A weatherproof microphone of 40 g has to face forward at the front of a robot's forearm, below a small mounting block. The block has a 16 mm bore through it, which serves as the datum. Its front face ends 18 mm below the bore's axis and has two M4 threads, 13 mm either side of that axis and 10 mm below it. The microphone has a body 32 mm across and an M12 x 1.5 thread 6 mm long at the back, where its cable leaves, so the cable must come out under the block. It lives in rain and gets knocked; 40 are needed each year.

The microphone weighs almost nothing, so knocks and the cable's way out decide the shape. A flat plate is enough: 5 mm of 6061, laser-cut, 38 mm wide and 48 mm high.

The microphone's axis lies 37 mm below the bore. Its 32 mm body then starts 3 mm below the block's lower edge and stays clear of the screw heads, and the cable leaves freely underneath.

The M12 x 1.5 thread is cut in the plate itself. Five millimetres give three full turns, plenty for 40 g, and no nut is needed behind. The two M4 screws pass through plain holes near the top. The lower corners have a 16 mm radius and follow the round body, so no sharp corner stands out to catch.

The model, in build123d:

```python
"""Microphone bracket, drawn where it sits on the forearm, measured from the elbow's axis: -y is forward and z is up.

The block's bore runs along y at x = -94, z = 127, and the block's front face is at y = -850.
"""

from collections import namedtuple
from functools import cache
from build123d import *

FRONT = (0, -1, 0)
CUT = Mode.SUBTRACT


def axes(origin, z_dir, x_dir=None):
    return Plane(origin=origin, x_dir=x_dir, z_dir=z_dir).location


CAP = "ISO4762"
BUTTON = "ISO7380"
SUNK = "ISO10642"
HEX = "ISO4017"
CLEARANCE = {3: 3.4, 4: 4.5, 5: 5.5, 6: 6.6, 8: 9, 10: 11, 12: 13.5}
HEADS = {  # diameter, height, key
    CAP: {3: (5.5, 3, 2.5), 4: (7, 4, 3), 5: (8.5, 5, 4), 6: (10, 6, 5), 8: (13, 8, 6), 10: (16, 10, 8)},
    BUTTON: {4: (7.6, 2.2, 2.5), 5: (9.5, 2.75, 3), 6: (10.5, 3.3, 4), 8: (14, 4.4, 5)},
    SUNK: {3: (6.72, 1.86, 2), 4: (8.96, 2.48, 2.5), 5: (11.2, 3.1, 3), 6: (13.44, 3.72, 4), 8: (17.92, 4.96, 5), 10: (22.4, 6.2, 6)},
    HEX: {6: (10, 4, 10), 12: (18, 7.5, 18)},
}
Screws = namedtuple("Screws", "kind d length grip out seats")
SIGHT_Y = -795
SIGHT_Z = 127
SIGHT_BORE_X = 94
MICROPHONE_Z = 90


def grid(xs, ys, zs):
    return [(x, y, z) for x in xs for y in ys for z in zs]


MICROPHONE_SCREWS = Screws(CAP, 4, 12, 5, FRONT, grid((-SIGHT_BORE_X - 13, -SIGHT_BORE_X + 13), [SIGHT_Y - 60], [SIGHT_Z - 10]))


def front_at(y):
    return Plane.XZ.offset(-y)


def outline(*corners, mode=Mode.ADD):
    """A polygon in the sketch; a corner's third number is its radius."""
    with BuildSketch(mode=Mode.PRIVATE) as shape:
        Polygon(*[c[:2] for c in corners], align=None)
        for u, v, radius in (c for c in corners if len(c) == 3):
            fillet(shape.vertices().sort_by_distance((u, v, 0))[0], radius)
    add(shape.sketch, mode=mode)


def discs(diameter, *centres, mode=Mode.ADD):
    with Locations(*[c[:2] for c in centres or [(0, 0)]]):
        Circle(diameter / 2, mode=mode)


def turned(*corners, mode=Mode.ADD):
    """A section of (diameter, z) revolved about z; a corner's third number is its chamfer."""
    points, section = [Vector(c[0] / 2, c[1]) for c in corners], []
    for k, (corner, here) in enumerate(zip(corners, points)):
        beside = (points[k - 1], points[(k + 1) % len(points)])
        section += [here + (p - here).normalized() * corner[2] for p in beside] if len(corner) == 3 else [here]
    with BuildSketch(Plane.XZ, mode=Mode.PRIVATE) as shape:
        Polygon(*section, align=None)
    revolve(shape.sketch, Axis.Z, mode=mode)


@cache
def clearance_hole(kind, d, grip):
    head = HEADS[SUNK][d][0] if kind == SUNK else 0
    mouth = [(head, 0), (CLEARANCE[d], (CLEARANCE[d] - head) / 2)] if head else [(CLEARANCE[d], 0)]
    with BuildPart(mode=Mode.PRIVATE) as hole:
        turned((0, 0), *mouth, (CLEARANCE[d], -grip - 0.5), (0, -grip - 0.5))
    return hole.part


def clear(*sets):
    add([axes(p, s.out) * clearance_hole(s.kind, s.d, s.grip) for s in sets for p in s.seats], mode=CUT)


with BuildPart() as part:
    with BuildSketch(front_at(SIGHT_Y - 55)):
        x = -SIGHT_BORE_X
        outline((x - 19, SIGHT_Z - 3, 4), (x - 19, MICROPHONE_Z - 14, 16), (x + 19, MICROPHONE_Z - 14, 16), (x + 19, SIGHT_Z - 3, 4))
        discs(12, (x, MICROPHONE_Z), mode=CUT)
    extrude(amount=5)
    clear(MICROPHONE_SCREWS)

result = part.part
```
